- Centres a geared servomotor on the gear case of a robot's forearm drive, and lets the fitter set the play between the motor's pinion and the next gear.
- Motor: pilot 36 mm across and 4 mm long, on a flange held by four M4 screws in 4.5 mm holes.
- Case: a 40 mm seat, 5 mm deep from the flange face. Its centre lies 0.2 mm to the side of the motor's nominal axis, square to the line between the gears.
- Pinion: module 1.5, 18 teeth, 30 mm outside. It enters through this part. The mating gear has 25 teeth.
- Play wanted: 0.015 mm, on housings that vary.
- Load: 21 N m at the pinion.
- 1,000 a year; greased or oiled, inside a closed case.

The fitter needs a fine, repeatable movement of the motor toward the gear. A ring whose bore is 0.2 mm off centre gives it. Because the case's seat lies 0.2 mm aside, the middle setting is nominal, and a turn of 75 degrees either way moves the pinion by 0.19 mm toward the gear or away from it. That is the limit: the motor also moves 0.15 mm aside, which makes 0.24 mm in all, and its screws have 0.25 mm in their holes.

The ring is turned from C45, bored off centre and ground: 39.99 mm outside and 5 mm wide, with a 36 mm seat 4.2 mm deep. Its wall is only about 2 mm, less 0.2 at the thin side. A lip 0.8 mm thick closes the seat's floor. Its 32 mm opening lets the 30 mm pinion through.

Two notches in the face toward the motor take a key for turning the ring before the motor goes on. They are one slot, 4 mm wide and 1.5 mm deep, milled straight across the ring and through its wall: notches that ended 2 mm in would leave a skin of 0.2 mm beside the pilot on the thick side. Below the slot the pilot still has 2.5 mm of unbroken seat. The slot's edges are broken, so that no burr meets the pilot. The flange's screws then hold the setting.

The tooth force is 21 / 0.0135 = 1.6 kN, or about 11 MPa on the pilot.

The part in CadQuery (millimetres):

```python
"""Eccentric ring. Centres the motor. Turned by its notches, it sets the pinion's mesh with the next gear; the motor's screws then hold the setting.
The origin lies on the axis of the outside, in the face toward the motor, and z runs into the case."""

import cadquery as cq

LEAD_IN = 0.5
SEAT = 0.01
ROLL_RING = (40, 36, 5)
ECCENTRIC_THROW = 0.2

outer, bore, width = ROLL_RING

piece = (
    cq.Workplane("XY")
    .circle((outer - SEAT) / 2)
    .circle((bore - 4) / 2)
    .extrude(width)
    .edges("%CIRCLE")
    .chamfer(LEAD_IN)
)

# An H7 bore with a lead-in.
seat = cq.Workplane("XY", origin=(ECCENTRIC_THROW, 0, 0)).circle(bore / 2).extrude(width - 0.8)
piece = piece.cut(seat).faces("<Z").edges(cq.selectors.RadiusNthSelector(0)).chamfer(LEAD_IN)

# one slot across the ring makes both notches; break its edges in the seat
notches = cq.Workplane("XY").slot2D(outer + 4, 4).extrude(1.5)
piece = piece.cut(notches)

result = piece
```
